In a power-off brake, six springs of 15 N push this plate against a friction disc 50 mm across; a ring magnet pulls it back 0.25 mm. The springs press on a 60 mm circle. Three fixed spacers, 7 mm in diameter, stand on the same circle at 45°, 165° and 285°. They must guide the plate along the axis and stop it turning against 0.5 N m.

The magnet's inner pole ends at 30 mm diameter, and its outer pole runs from 51 to 68 mm. A rotating hexagon hub, 22.6 mm over its rounded corners, reaches into the plate's middle. The plate's thickness is part of the stack that sets the air gap. It works dry and ventilated, in indoor air. Each brake has one, so 6,000 are needed a year.

The plate has to carry magnetic flux, so it is low-carbon DC01. A compound die blanks it; grinding then sets the 2.8 mm thickness, because any error there goes straight into the 0.25 mm gap. Zinc plating protects it.

The outside is 68 mm, to cover the whole outer pole. The 25 mm bore clears the hub's corners by 1.2 mm and still overlaps the inner pole from 25 to 30 mm, an area of 216 mm². At 30 mm diameter the plate's section is π × 30 × 2.8 = 264 mm², so the flux is not choked there.

Three notches, open to the rim, fit round the spacers. They are 7.4 mm wide, which leaves 0.2 mm a side to slide. The braking torque puts only 0.5 / 0.03 = 17 N on them in total. The springs press on plain steel between the notches.

The part in build123d (millimetres):

```python
"""Armature."""

from build123d import *

YOKE_D = 68
BRAKE_CIRCLE = 60
BRAKE_ANGLES = (45, 165, 285)
ARMATURE_T = 2.8
ARMATURE_BORE = 25
SPACER_D = 7
GUIDE_PLAY = 0.4

with BuildPart() as armature:
    with BuildSketch():
        Circle(YOKE_D / 2)
        Circle(ARMATURE_BORE / 2, mode=Mode.SUBTRACT)
        with PolarLocations(BRAKE_CIRCLE / 2 + SPACER_D / 2 - GUIDE_PLAY, len(BRAKE_ANGLES), BRAKE_ANGLES[0]):
            SlotCenterToCenter(SPACER_D, SPACER_D + GUIDE_PLAY, mode=Mode.SUBTRACT)
    extrude(amount=ARMATURE_T)

result = armature.part
```
